A small servo motor drives its gear train through this pinion at up to 18,300 rpm, with 7.8 mN·m at the current limit. Heights count from the motor's mounting face. The knurled 1.5 mm shaft ends at 5.0 mm, above a boss 0.7 mm high. The mating wheel turns 9 mm away and has 51 teeth of module 0.3, 20° pressure angle, shifted by -0.3; its teeth lie between 3.7 and 4.7 mm, and can float 0.1 mm down or 0.2 mm up. The motor is fitted from below, so the pinion has to pass through a 4.2 mm bore that is closed at 5.3 mm. It runs in grease, and 40,000 are made each year.

Centres of 9 mm at module 0.3 hold 60 teeth in all, which leaves nine here. So few teeth would be undercut, so the profile is shifted by +0.3, which limits that and matches the wheel's -0.3. The tips then measure 3.48 mm and pass the 4.2 mm bore.

The tooth force is only 7.8 / 1.35 = 5.8 N. Free-cutting brass carries it without heat treatment, turned from bar and hobbed.

The wheel's face is 1 mm wide, but the pinion is 2.4 mm long. The extra length grips the shaft, on which the pinion is pressed with a 1.45 mm bore. It also covers the wheel's float at both ends. The top lies flush with the shaft's end, 0.3 mm below the closed end of the bore. Between bore and tooth roots 0.34 mm of brass remains.

The model, in build123d:

```python
"""Motor pinion. Its lower end is on z = 0, 2.6 mm above the motor's mounting face."""

import math
from build123d import *

MODULES = (0.3, 0.3, 0.3, 0.5)  # from the motor to the output
PINION_TEETH = (9, 11, 13, 11)
PRESSURE_ANGLE = 20
SHIFT = 0.3  # pinions +, wheels -
PINION_L = (2.4, 3.9, 6.1, 8.1)
MOTOR_PINION_BORE = 1.45


def polar(radius, degrees):
    return radius * math.cos(math.radians(degrees)), radius * math.sin(math.radians(degrees))


def tip_d(module, teeth, shift):
    return module * (teeth + 2 + 2 * shift)


def toothed(module, teeth, shift, backlash=0):
    """An involute spur gear's outline, with a tooth on +x."""
    # One arc for each flank, and no fillet at its root
    alpha, pitch, pitch_r = math.radians(PRESSURE_ANGLE), 360 / teeth, module * teeth / 2
    base_r, root_r, tip_r = pitch_r * math.cos(alpha), pitch_r + module * (shift - 1.25), tip_d(module, teeth, shift) / 2
    foot_r = max(root_r, base_r)
    half = (module * (math.pi / 2 + 2 * shift * math.tan(alpha)) - backlash) / (2 * pitch_r) + math.tan(alpha) - alpha
    rolls = [(r, math.acos(base_r / r)) for r in (foot_r, (foot_r + tip_r) / 2, tip_r)]
    points = [(r, math.degrees(half - math.tan(roll) + roll)) for r, roll in rolls]
    foot, tip = points[0][1], points[-1][1]
    with BuildLine() as tooth:
        for side in (-1, 1):
            ThreePointArc(*[polar(r, side * angle) for r, angle in points])
            if foot_r > root_r:
                Line(polar(root_r, side * foot), polar(foot_r, side * foot))
        CenterArc((0, 0), tip_r, -tip, 2 * tip)
        CenterArc((0, 0), root_r, foot, pitch - 2 * foot)
    return Face(Wire([edge.rotate(Axis.Z, k * pitch) for k in range(teeth) for edge in tooth.edges()]))


def pinion_outline(mesh):
    return toothed(MODULES[mesh], PINION_TEETH[mesh], SHIFT)


with BuildPart() as gear:
    extrude(pinion_outline(0), PINION_L[0], dir=(0, 0, 1))
    Hole(MOTOR_PINION_BORE / 2)

result = gear.part
```
